A rotary table's motor hood is made in two halves; this is the rear one. Heights are from the housing's base, distances back from the hood's middle plane, lengths from the hood's flange.

- Front half: ends in the middle of the floor, 4 high, and on the roof 20 back, 188.8 high. The roof falls 11 mm in 69.
- Flange: reaches 71 back. Its screws, with 7.6 mm heads, stand 65.5 back at 6 and 187.5 high and must stay outside the hood.
- End wall: at 205.
- Equipment inside reaches 64 back.
- A connector box sits outside the rear wall, from 29 to 145 long and 115 to 192 high. Three cables, with plugs for sockets of up to M20, pass into it, at 57, 87 and 117 long, 158 high. Their edge trim grips 3 mm of sheet and is 1 mm thick.
- An M4 earth point is needed inside the box.
- Coolant, IP65; 1,000 a year.

One bent sheet makes the floor, wall and roof, so the shell's only lengthwise seams are the two that meet the front half. It is 1.5 mm DC01, laser-cut, bent three times at one 2 mm inside radius, welded to its neighbours and then powder coated.

The wall's outer face is 69 mm back, which leaves 3.5 mm to the equipment and 2 mm of flange for the weld. The roof carries on its neighbour's slope to an eave 181 mm high, and passes the upper screw head with 2 mm to spare. Below, the sheet slants from 20 mm high on the wall to 55 mm back on the floor, which clears the lower head by 2.8 mm.

The cable opening is 100 × 32 mm with 12 mm corners, centred on the row of plugs. With its trim it is still 98 × 30 mm. Its upper edge stays 4 mm below the bend, so the trim grips flat sheet.

A 5.4 mm hole, 65 mm along and 133 mm high, takes an M4 clinch nut for the earth screw. The nut's thread and a 10 mm circle round the hole on the wall's outer face must be masked from the powder, so that the earth lug meets bare steel.

CAD program (CadQuery, mm):

```python
"""Hood rear.

X runs back, with the hood's middle plane at X = 84 (HOOD_Y); Y is the height
from the housing's base and Z the length from the hood's flange.
HOOD_X, HOOD_END and BOX_X count from the table's axis; the flange ends at HOOD_X.
"""

import cadquery as cq

RIGHT_X = 108
PLATE_T = 8
SHEET, BEND_R, FLANGE_T = 1.5, 2, 3
HOOD_X, HOOD_END = RIGHT_X + PLATE_T + FLANGE_T, 324
HOOD_Y, HOOD_HALF, HOOD_FLOOR_HALF, FLOOR_Z, KNEE_Z, EAVE_Z, RIDGE_Z = 84, 69, 55, 4, 20, 181, 192
ROOF_FALL = (RIDGE_Z - EAVE_Z) / HOOD_HALF
ROOF_SEAM = (HOOD_Y + 20, RIDGE_Z - 20 * ROOF_FALL)
HOOD_SIDE = [(HOOD_FLOOR_HALF, FLOOR_Z), (HOOD_HALF, KNEE_Z), (HOOD_HALF, EAVE_Z)]
HOOD_REAR = [ROOF_SEAM, *[(HOOD_Y + y, z) for y, z in HOOD_SIDE[::-1]], (HOOD_Y, FLOOR_Z)]
BOX_X = 148
BOX_W = 116
PORT_Z = 152
SOCKETS_ROW = -6
PASSAGE = (100, 32, 12)
HOOD_EARTH_AT = (-22, 19)
CLINCH_D = 5.4


def bent(path, length, thick=SHEET, radius=BEND_R):
    """Sheet that lies to the right of a path with right-hand bends."""
    outer = [cq.Vector(*p) for p in path]
    legs = [(b - a).normalized() for a, b in zip(outer, outer[1:])]
    normals = [cq.Vector(d.y, -d.x) for d in legs]
    inner = [
        p + (m + n) * (thick / (1 + m.dot(n)))
        for p, m, n in zip(outer, normals[:1] + normals, normals + normals[-1:])
    ]
    sheet = cq.Workplane("XY").polyline(outer + inner[::-1]).close().extrude(length)
    for corners, r in ((outer, radius + thick), (inner, radius)):
        for p in corners[1:-1]:
            corner = cq.selectors.NearestToPointSelector((p.x, p.y, length / 2))
            sheet = sheet.edges("|Z").edges(corner).fillet(r)
    return sheet


shell = bent(HOOD_REAR, HOOD_END - HOOD_X)

wall_x = HOOD_Y + HOOD_HALF
passage_l, passage_w, passage_r = PASSAGE
passage = (
    cq.Workplane("YZ", origin=(wall_x, PORT_Z - SOCKETS_ROW, BOX_X + BOX_W / 2 - HOOD_X))
    .rect(passage_w, passage_l)
    .extrude(-SHEET)
    .edges("|X")
    .fillet(passage_r)
)
earth = (
    cq.Workplane(
        "YZ",
        origin=(wall_x, PORT_Z - HOOD_EARTH_AT[1], BOX_X + BOX_W / 2 + HOOD_EARTH_AT[0] - HOOD_X),
    )
    .circle(CLINCH_D / 2)
    .extrude(-SHEET)
)

result = shell.cut(passage).cut(earth)
```
